The tilting head of a 3000 kg glass lifter hangs on two hinge pins, 40 pieces a year. Taking the inner lug's inward face as zero, each pin passes two steel lugs with 40 mm bores, at 0 to 15.9 mm and 61.2 to 77.1 mm. Between them turns a block with two greased bronze bushes, also of 40 mm bore. The load is up to 64 kN across the pin, with slow swings of 90°. A 4.76 mm keeper plate screwed to the zero face holds the pin endways; its straight edge stands 16.7 mm from the pin's axis. Inward of that face there is 43 mm of room, and more while the hinge is being put together. The hinge stands in the rain.

With 64 kN shared by two lugs, the pin bends between them: 32 kN × about 20 mm = 0.64 kN m, or some 100 MPa at 40 mm diameter. 42CrMo4 as sold carries that without further heat treatment, so the pin is simply machined and zinc plated.

It is turned to 39.92 mm, so it can be pushed in and drawn out by hand. The pin is 90 mm long, so before it can be drawn, the rotary union that stands 43 mm inward of the zero face has to come out. Its plain part runs 78 mm from the zero face. That covers both lugs fully and leaves the 1 mm lead-in chamfer outside.

The keeper drops into a slot 5 mm wide, milled on one side only. Its flat lies 16.5 mm from the axis, 0.2 mm clear of the plate's edge. The slot lies outside the lug, away from the bending. A 7 mm tail beyond it takes the end thrust and gives a grip for pulling.

The plate's straight edge also keeps the pin from turning: the flat meets it after about 1° either way. With a groove all round, only friction would hold the pin, and if a bush binds, it would swing in the ungreased lugs and wear their bores.

The part in OpenSCAD (millimetres):

```openscad
// Tilt pin. z = 0 is the inner lug's inward face; the lugs lie at negative z, the keeper and the tail at positive z.

$fn = 96;

T16 = 15.88;
TILT_PIN_D = 40;
BLOCK_W = 38.1;
BUSH_FLANGE_T = 3;
PIN_PLAY = 0.08;
LUG_GAP = BLOCK_W + 2 * BUSH_FLANGE_T + 1.2;
SLOT_W = 5;
SLOT_DEEP = 3.5;
PIN_TAIL = 7;
TILT_PIN_L = LUG_GAP + 2 * T16 + 1;

module tilt_pin(d, length) {
    r = (d - PIN_PLAY) / 2;
    difference() {
        rotate_extrude()
            polygon([
                [0, -length],
                [r - 1, -length],
                [r, 1 - length],
                [r, SLOT_W + PIN_TAIL - 1],
                [r - 1, SLOT_W + PIN_TAIL],
                [0, SLOT_W + PIN_TAIL]
            ]);
        // the keeper's slot, on one side only, so that the pin can't turn
        translate([-d / 2, d / 2 - SLOT_DEEP, -0.1])
            cube([d, d, SLOT_W]);
    }
}

tilt_pin(TILT_PIN_D, TILT_PIN_L);
```
